A drone's polyethylene spray tank hangs at four points from nylon lugs on its legs, and the M5 bolt at each point must be done up hard without squeezing the tank, which would creep. Measured down from the lug's top face, there are 4 mm of lug with an 8.1 mm hole, 34 mm of tank with an 8.3 mm moulded tube through it, and a rubber washer that should end up 1.6 mm thick; the bolt comes from below with a steel washer 15 mm across, and can reach 14 mm in. Two ribs stand 10.3 mm apart on top of the lug, there is no room for a spanner up there, and a point carries up to 90 N in flight and twice that in a hard landing.

To keep the preload out of the plastic, the bolt needs something hard to tighten against. That is a long nut which runs right through lug and tank. Its shank is 4 + 34 + 1.6 = 39.6 mm long, so the steel washer stops on its end just when the rubber is squeezed from 2 mm to 1.6 mm.

The shank is 8 mm across and drops through both holes. The head is a hexagon 10 mm across flats and 4 mm high. It sits between the lug's ribs, which keep it from turning, so one key from below does the job. At 180 N it presses on the lug with about 5 MPa.

The M5 thread is 16 mm deep, 2 mm more than the bolt can reach. Hexagon bar in 6061 supplies the head's flats, so one chucking turns, drills and taps the rest. Anodising protects it from the spray.

CAD program (FreeCAD, mm):

```python
"""Tank sleeve. Hangs by its head in a clamp's lug, and runs through the tank."""

import math

import FreeCAD as App
import Part
from FreeCAD import Vector

TANK_LUG_T = 4
LEDGE_Z = 215
TANK_BOLT_SEAT = 181
TANK_SLEEVE_D = 8
SLEEVE_HEAD = (10, 4)
SLEEVE_THREAD = 16
CUSHION_GAP = 1.6
DRILL_POINT = 0.18  # of a 140 degree drill, in diameters
Z = Vector(0, 0, 1)


def tapped(shape, at, along, d, core, thread, depth):
    """Blind tapped hole with the drill's point."""
    shape = shape.cut(Part.makeCylinder(d / 2, thread, at, along))
    drill = Part.makeCylinder(core / 2, depth, at, along)
    point = Part.makeCone(core / 2, 0, DRILL_POINT * core, at + along * depth, along)
    return shape.cut(drill.fuse(point))


SLEEVE_SHANK = TANK_LUG_T + LEDGE_Z - TANK_BOLT_SEAT + CUSHION_GAP

flats, high = SLEEVE_HEAD
corner = flats / 2 / math.cos(math.radians(30))
hexagon = [
    Vector(corner * math.cos(math.radians(a)), corner * math.sin(math.radians(a)), 0)
    for a in range(0, 360, 60)
]
head = Part.Face(Part.makePolygon(hexagon + hexagon[:1])).extrude(Z * high)

tip = Part.makeCone(TANK_SLEEVE_D / 2 - 0.3, TANK_SLEEVE_D / 2, 0.3, Vector(0, 0, -SLEEVE_SHANK))
shank = Part.makeCylinder(TANK_SLEEVE_D / 2, SLEEVE_SHANK - 0.3, Vector(0, 0, 0.3 - SLEEVE_SHANK))

sleeve = head.multiFuse([shank, tip]).removeSplitter()
sleeve = tapped(sleeve, Vector(0, 0, -SLEEVE_SHANK), Z, 5, 4.2, SLEEVE_THREAD, SLEEVE_THREAD + 3)  # M5

result = sleeve.removeSplitter()
Part.show(result)
```
